We need 10,000 front housing halves a year for an indoor 720 V current transformer: an inverted U that meets its back half at a mid-depth seam, where a lip 1.2 mm wide and 2 mm high enters it, with another 5.5 mm high just to the right of each terminal; ultrasonic welding melts 0.3 mm off their tips. From the base centre, the window is 81 mm wide and 35 to 161 mm up; the 11 x 20 mm core has legs at ±58.5 mm and its top at 181 mm, and two terminals, 5.5 x 10 x 20 mm, stand 67.6 and 76 mm to the right with wire axes 184.5 mm up. Below, it enters a yoke 18 mm deep from the seam, with M5 cross-bolts at ±70 mm, 17 mm up, baffles 16.5 mm deep that rise 5 mm into the legs from ±49.2 mm outward, and end sills starting at ±76 mm with undersides 9 mm up; it must hold the yoke there against 68 N without bolts, release by finger, and take M5 clamp nuts at 300 N.

The shell must insulate, locate the core and hold the yoke, so I mould it in flame-retardant polycarbonate with 2.5 mm walls. Notched ribs locate the core's cross-member.

Tongues 17.75 mm deep enter the yoke with 0.25 mm of play. A latch hangs beside each one: 2.4 mm thick, 10.4 mm wide and 26 mm long, with 1 mm of hook under the sill. Clicking home strains its root by 1.5 x 2.4 x 1 / 26² = 0.5%. Its inner face is 73.1 mm out and the bolt reaches 72.5 mm, so a fitted bolt stops the arm there after 0.6 mm.

Four forks take the clamp nuts, each backed by a bored barrel, and the wall behind them is 1.3 mm thicker. A rebate receives the back half's lip with 0.15 mm a side. Pockets hold the terminals; slots 4.5 mm wide admit a screwdriver but no finger.

The model, in build123d:

```python
"""Front shell, lying flat: x runs across, y up from the transformer's base, z from the seam toward the front."""

from functools import cache
from math import radians, tan
from build123d import *

WIDTH, HEIGHT, HALF = 163, 199.5, 20.5
WINDOW_W, WINDOW_H = 81, 126  # CT window for bars 80 x 10 flat or 120 x 10 on edge
SPLIT = 35
WINDOW_MID, WINDOW_TOP = SPLIT + WINDOW_H / 2, SPLIT + WINDOW_H
CORNER_R, STEP_R, EDGE_R = 2, 1.5, 0.8
WALL, RIB, ROOT_R, PLAY = 2.5, 1.2, 0.6, 0.25
INSIDE = HALF - WALL
DRAFT, RIB_DRAFT, SHUT_DRAFT = 1, 0.5, 3
LIP_W, LIP_H, TALL_LIP_H, LIP_PLAY = 1.2, 2, 5.5, 0.15  # stepped seam
MELT = 0.3
LUG_H, LUG_PITCH, LUG_SET_BACK = 9.5, 25, 6
FORK_L, FORK_W, FORK_GAP, NUT_L, NUT_W = 9, 13, 6.6, 5, 8.3
BARREL_L, BARREL_W, BARREL_H, BARREL_R = 9, 9, 9.2, 3
LUG_BORE, LUG_AXIS = 5.1, 5
BACKING_L, BACKING_W, BACKING_T = 34, 36, 1.3
LUGS = [Location((x, y, HALF), angle) * Pos(LUG_SET_BACK, 0) for x, y, angle in (
    (-WINDOW_W / 2, WINDOW_MID - LUG_PITCH / 2, 180), (-WINDOW_W / 2, WINDOW_MID + LUG_PITCH / 2, 180),
    (WINDOW_W / 2, WINDOW_MID, 0), (0, WINDOW_TOP, 90))]
HOOD_X, HOOD_Y, HOOD_HALF, HOOD_WALL = 65.5, 179, 12.5, 2
POLE_X, POLE_PITCH, ENTRY_Y, ENTRY_W, ENTRY_H = 71.8, 8.4, 184.5, 3.8, 5
POLES = (POLE_X - POLE_PITCH / 2, POLE_X + POLE_PITCH / 2)
SLOT_W, SLOT_L = 4.5, 20  # a 0.8 x 4 screwdriver turns in them
LABEL_X = 42
RECESS_L = 40
RECESS_W = 34
RECESS_DEPTH = 1.2
TERMINAL_W, TERMINAL_H, TERMINAL_L, TERMINAL_TOP = 5.5, 10, 20, 6
POCKET_W = TERMINAL_W + 2 * PLAY
LEAD_NOTCH = 4
SCREW_Y = 6
HEAD_D = 5.5
YOKE_W = 157
BOLT_X = 70
BOLT_Y = 17
BOLT_HOLE = 5.3
BOLTS = [(-BOLT_X, BOLT_Y), (BOLT_X, BOLT_Y)]
TONGUE_IN, TONGUE_OUT, TONGUE_TIP, TONGUE_R, TONGUE_WALL = 53, 75.5, 10, 5, 2
TONGUE_HALF, EYE_R, TAPER_W, TAPER_L = INSIDE - PLAY, 4.5, 2, 4
CHANNEL_X = 64.9
CHANNEL_HALF = 15
BAFFLE_X = 49.2
FRONT_BAFFLE = 16.5
BAFFLE_PLAY = 0.6
LATCH_T, LATCH_FROM, LATCH_TO, LATCH_TIP, LATCH_GAP, LATCH_SLIT = 2.4, 0.6, 11, 5, 1.8, 1.5
HOOK = 1
HOOK_LAND = 0.6
HOOK_RAKE = 5
BUTTON_Y, BUTTON_L, BUTTON_H = 16, 7, 1.2
SILL_X, SILL_Y, LATCH_X = YOKE_W / 2 - WALL, 9, TONGUE_OUT - LATCH_T
BUILD = 11
STRIP = 20
LEG_X = 58.5
CORE_TOP = 181
CORE_PLAY = 0.4
CRADLES = (-36, -12, 12, 36)
LINER_T = 0.35
LINER_R = 0.5
PAD_L = 80
PAD_T = 2
PAD_SQUEEZE = 0.4
COIL_L = 99
FORMER_L = 23.6
FLANGE_T = 1.6
LEAD_SLOT = 10
ABOVE = (Align.CENTER, Align.CENTER, Align.MIN)


def span(x0, x1, y0, y1, mode=Mode.ADD):
    """A rectangle in the open sketch, given by its edges."""
    with Locations(((x0 + x1) / 2, (y0 + y1) / 2)):
        Rectangle(x1 - x0, y1 - y0, mode=mode)


def drafted(amount, angle, mode=Mode.ADD):
    """Extrudes the last sketch along z; it narrows on the way, or widens if the angle is negative."""
    solids = []
    for solid in extrude(amount=abs(amount), dir=(0, 0, amount), mode=Mode.PRIVATE).solids():
        base, *sides, _ = solid.faces().sort_by(Axis.Z, reverse=amount < 0)
        solids.append(solid.draft(sides, Plane(base.center(), z_dir=(0, 0, amount)), angle))
    return add(solids, mode=mode)


def rebate(outline, height):
    """The room for a lip in a front shell."""
    with BuildPart() as room:
        with BuildSketch():
            offset(outline, LIP_PLAY, kind=Kind.INTERSECTION)
        drafted(height - MELT, RIB_DRAFT)
    return room.part


def body_outline(inset=0):
    """The inverted U; inside, its wall steps down under the label."""
    with BuildSketch() as outline:
        span(inset - WIDTH / 2, WIDTH / 2 - inset, SPLIT + inset, HEIGHT - inset)
        span(-WINDOW_W / 2 - inset, WINDOW_W / 2 + inset, 0, WINDOW_TOP + inset, Mode.SUBTRACT)
        if inset:
            fillet(outline.vertices(), WALL / 2)
            span(LABEL_X - RECESS_L / 2 - inset, WIDTH, HEIGHT - RECESS_DEPTH - inset, HEIGHT, Mode.SUBTRACT)
    return outline.sketch


def body_lip():
    """The step in the seam, all round but for the core's legs and the terminal hood"""
    with BuildSketch() as lip:
        add(body_outline(WALL - LIP_W))
        add(body_outline(WALL), mode=Mode.SUBTRACT)
        with Locations((-LEG_X, SPLIT), (LEG_X, SPLIT)):
            Rectangle(2 * (LEG_X - BAFFLE_X + WALL), 4 * WALL, mode=Mode.SUBTRACT)
        span(HOOD_X - WALL, WIDTH, HOOD_Y, HEIGHT, Mode.SUBTRACT)
    return lip.sketch


def barriers():
    """Tall lips between the poles and outside them: 7 mm of creepage, welded shut"""
    with BuildSketch() as lips:
        for x in POLES:
            span(x + POCKET_W / 2, x + POCKET_W / 2 + LIP_W, HOOD_Y - HOOD_WALL, HEIGHT - CORNER_R)
    return lips.sketch


def fork():
    """Two lipped cheeks, thick at the root, and the wall that takes a clamp nut's thrust."""
    with BuildPart() as cheeks:
        with BuildSketch():
            RectangleRounded(FORK_L, FORK_W, EDGE_R)
        drafted(LUG_H, SHUT_DRAFT)
        with BuildSketch():
            Rectangle(NUT_L, NUT_W)
            span(-FORK_L, 0, -FORK_GAP / 2, FORK_GAP / 2)
        drafted(LUG_H, -RIB_DRAFT, Mode.SUBTRACT)
    return cheeks.part


def lug_bore(length):
    with BuildPart() as bore:
        with Locations(Pos(0, 0, LUG_AXIS) * Rot(0, 90, 0)):
            Cone(LUG_BORE / 2, LUG_BORE / 2 + length * tan(radians(RIB_DRAFT)), length, align=ABOVE)
    return bore.part


def lug():
    """A fork with a barrel behind it; +x points away from the window."""
    with BuildPart() as part:
        with BuildSketch():
            span(FORK_L / 2 - 1, FORK_L / 2 + BARREL_L, -BARREL_W / 2, BARREL_W / 2)
        drafted(BARREL_H, DRAFT)
        fillet(part.edges().filter_by(Axis.X).group_by(Axis.Z)[-1], BARREL_R)
        add(fork())
        add(lug_bore(FORK_L + BARREL_L), mode=Mode.SUBTRACT)
    return part.part


@cache
def body_outside():
    """Half of the body with its tongues, before it is hollowed."""
    with BuildPart() as body:
        with BuildSketch() as tongue:
            span(TONGUE_IN, TONGUE_OUT, TONGUE_TIP, SPLIT + WALL)
            fillet(tongue.vertices().group_by(Axis.Y)[0], TONGUE_R)
        drafted(TONGUE_HALF, SHUT_DRAFT)
        chamfer(body.edges().group_by(Axis.Z)[-1], EDGE_R)
        with BuildSketch(Plane.YZ), Locations((TONGUE_TIP + 1 + TAPER_L, TONGUE_HALF)):  # lead-in
            Polygon((0, 0), (-2 * TAPER_L, 0), (-2 * TAPER_L, -2 * TAPER_W), align=None)
        extrude(amount=WIDTH, mode=Mode.SUBTRACT)
        mirror(about=Plane.YZ)
        with BuildSketch() as outline:
            add(body_outline())
            fillet(outline.vertices().group_by(Axis.Y)[1], EDGE_R)
            fillet(outline.vertices().group_by(Axis.Y)[-1], CORNER_R)
        drafted(HALF, DRAFT)
        with BuildSketch(Plane.XY.offset(HOOD_HALF)):  # step before the terminals
            span(HOOD_X, WIDTH, HOOD_Y, HEIGHT + WALL)
        drafted(HALF, -DRAFT, Mode.SUBTRACT)
        corners = [(x, y, (HOOD_HALF + HALF) / 2) for x, y in ((HOOD_X, HEIGHT), (WIDTH / 2, HOOD_Y))]
        fillet([body.edges().sort_by_distance(corner)[0] for corner in corners], STEP_R)
        _, hood, *_, face = body.faces().filter_by(Plane.XY).sort_by(Axis.Z)
        rim = [e for e in hood.edges() if e.center().X > HOOD_X + 1 and e.center().Y > HOOD_Y + 1]
        fillet([*face.edges(), *rim], EDGE_R)
    return body.part


def leg_openings(baffle):
    """Where the core's legs leave the body and the yoke's baffles enter it"""
    with BuildPart() as openings:
        with BuildSketch(Plane.XY.offset(STRIP / 2 + PLAY)), Locations((LEG_X, SPLIT)):
            Rectangle(BUILD + 2 * CORE_PLAY, 3 * WALL)
        drafted(-STRIP / 2 - PLAY, -SHUT_DRAFT)
        with BuildSketch():
            span(BAFFLE_X - BAFFLE_PLAY, TONGUE_IN + 1.5, SPLIT - WALL, SPLIT + 2 * WALL)
        drafted(baffle + BAFFLE_PLAY, SHUT_DRAFT)
        mirror(about=Plane.YZ)
    return openings.part


def top_openings(reach=1):
    """The label's recess and the two screwdriver slots."""
    with BuildPart() as openings:
        with BuildSketch(Plane.XZ.offset(RECESS_DEPTH - HEIGHT)), Locations((LABEL_X, 0)):
            RectangleRounded(RECESS_L, RECESS_W, EDGE_R)
        extrude(amount=-RECESS_DEPTH - reach)
        with BuildSketch(Plane.XZ.offset(WALL + PLAY - HEIGHT)), Locations([(x, 0) for x in POLES]):
            SlotOverall(SLOT_L, SLOT_W, rotation=90)
        extrude(amount=-WALL - PLAY - reach)
    return openings.part


def body_half(baffle):
    """What the front and back shells have in common."""
    hood_inside = TERMINAL_L / 2 + PLAY
    with BuildPart() as shell:
        add(body_outside())
        with BuildSketch() as room:
            add(body_outline(WALL))
            span(HOOD_X - WALL, WIDTH, HOOD_Y - HOOD_WALL, HEIGHT, Mode.SUBTRACT)
            fillet(room.vertices().sort_by_distance((HOOD_X, HOOD_Y))[0], WALL / 2)
        drafted(INSIDE, DRAFT, Mode.SUBTRACT)
        fillet(shell.edges(Select.LAST).group_by(Axis.Z)[-1], ROOT_R)

        # Cradles for the core; the leads pass between their tips
        with BuildSketch(Plane.XY.offset(LEAD_SLOT / 2)):
            for x in CRADLES:
                span(x - RIB / 2, x + RIB / 2, WINDOW_TOP + 2, HEIGHT - 2)
        drafted(INSIDE - LEAD_SLOT / 2, -RIB_DRAFT)
        seat = STRIP / 2 + LINER_T + PAD_T - PAD_SQUEEZE
        with BuildSketch(Plane.XY.offset(seat)):
            span(-PAD_L / 2, PAD_L / 2, CORE_TOP - BUILD - LINER_R - LINER_T, CORE_TOP)
        drafted(-seat, -RIB_DRAFT, Mode.SUBTRACT)

        # Ribs beyond the bobbins' flanges
        tip = FORMER_L / 2 + 1
        with BuildSketch(Plane.XY.offset(tip)), Locations((0, WINDOW_MID)):
            with GridLocations((WIDTH + WINDOW_W) / 2, COIL_L + 2 * (FLANGE_T + PLAY) + RIB, 2, 2):
                Rectangle((WIDTH - WINDOW_W) / 2 - WALL, RIB)
        drafted(INSIDE - tip, -RIB_DRAFT)

        # Tongues: a flared channel, whose end wall lines up the closing core, and coring above the bolt's eye
        with BuildSketch():
            span(BAFFLE_X, CHANNEL_X, 0, SPLIT)
            with Locations((CHANNEL_X, TONGUE_TIP + TAPER_L)):
                Polygon((0, 0), (0, -2 * TAPER_L), (2 * TAPER_W, -2 * TAPER_L), align=None)
            span(CHANNEL_X + RIB, TONGUE_OUT - TONGUE_WALL, BOLT_Y + EYE_R, SPLIT)
        hollow = drafted(CHANNEL_HALF, SHUT_DRAFT, Mode.SUBTRACT)
        mirror(hollow, Plane.YZ, mode=Mode.SUBTRACT)
        with BuildSketch(Plane.XY.offset(INSIDE)), Locations(BOLTS):
            Circle(BOLT_HOLE / 2)
        drafted(-INSIDE, -RIB_DRAFT, Mode.SUBTRACT)
        add(leg_openings(baffle), mode=Mode.SUBTRACT)

        # Pockets for the terminals and their screws, and notches for the leads
        with BuildSketch(), Locations([(x, ENTRY_Y + TERMINAL_TOP - TERMINAL_H / 2) for x in POLES]):
            Rectangle(POCKET_W, TERMINAL_H + 2 * PLAY)
        drafted(hood_inside, RIB_DRAFT, Mode.SUBTRACT)
        with BuildSketch():
            for x in POLES:
                span(x - POCKET_W / 2, x + POCKET_W / 2, ENTRY_Y, HEIGHT - WALL)
        drafted(SCREW_Y + HEAD_D / 2 + 2 * PLAY, RIB_DRAFT, Mode.SUBTRACT)
        with BuildSketch():
            span(HOOD_X - 2 * WALL, POLES[0], ENTRY_Y - LEAD_NOTCH / 2, ENTRY_Y + LEAD_NOTCH / 2)
            span(POLES[1] - LEAD_NOTCH / 2, POLES[1] + LEAD_NOTCH / 2, HOOD_Y - 2 * WALL, ENTRY_Y)
        drafted(LEAD_NOTCH / 2, SHUT_DRAFT, Mode.SUBTRACT)

        with BuildSketch(Plane.XY.offset(hood_inside)), Locations([(x, ENTRY_Y) for x in POLES]):
            Rectangle(ENTRY_W, ENTRY_H)  # wire entries
        drafted(WALL, DRAFT, Mode.SUBTRACT)
        add(top_openings(), mode=Mode.SUBTRACT)

        with Locations(LUGS):
            add(lug())
        for place in LUGS:  # the wall is thicker behind each lug
            with BuildSketch(place * Pos(1 - LUG_SET_BACK, 0, -WALL)):
                span(0, BACKING_L, -BACKING_W / 2, BACKING_W / 2)
            drafted(-BACKING_T, 45)
        with BuildSketch(*[place * Pos((FORK_L + BARREL_L) / 2 - 1, 0, -WALL - BACKING_T) for place in LUGS]):
            RectangleRounded(BARREL_L - 1, BARREL_W - 2, 1.5)  # coring under each barrel
        drafted(WALL - 0.5, 20, Mode.SUBTRACT)
    return shell.part


def raked(x, below=0):
    """A point under the sill, whose face is raked so that the load draws the hook in."""
    return x, SILL_Y - below + (x - SILL_X) * tan(radians(HOOK_RAKE))


def latch():
    """The right latch: an arm that hangs from the leg, with a button for the finger and a ramp under its hook."""
    nose = raked(SILL_X + HOOK, PLAY)
    with BuildPart() as arm:
        with BuildSketch(Plane.XY.offset(LATCH_FROM)) as outline:
            Polygon((LATCH_X, SPLIT), (LATCH_X, LATCH_TIP), (SILL_X - HOOK, LATCH_TIP), (nose[0], nose[1] - HOOK_LAND),
                    nose, raked(TONGUE_OUT, PLAY), (TONGUE_OUT, SPLIT), align=None)
            span(LATCH_X - 1, TONGUE_OUT + 1, SPLIT, SPLIT + 1)
            fillet(outline.vertices().group_by(Axis.Y)[-2].sort_by(Axis.X)[1:3], ROOT_R)
            with Locations((TONGUE_OUT + BUTTON_H / 2, BUTTON_Y)):
                Trapezoid(BUTTON_L, BUTTON_H, 30, rotation=-90)
        drafted(LATCH_TO - LATCH_FROM, RIB_DRAFT)
    return arm.part


def latch_rooms(depth):
    """What the tongues leave free round the latches; the bolts' eyes close beyond it"""
    with BuildPart() as rooms:
        with BuildSketch():
            span(LATCH_X - LATCH_GAP, WIDTH / 2, 0, SPLIT)
        drafted(depth, RIB_DRAFT)
        mirror(about=Plane.YZ)
    return rooms.part


with BuildPart() as shell:
    add(body_half(FRONT_BAFFLE))
    add([rebate(body_lip(), LIP_H), rebate(barriers(), TALL_LIP_H), latch_rooms(LATCH_TO + LATCH_SLIT)], mode=Mode.SUBTRACT)
    mirror(add(latch()), Plane.YZ)

result = shell.part
```
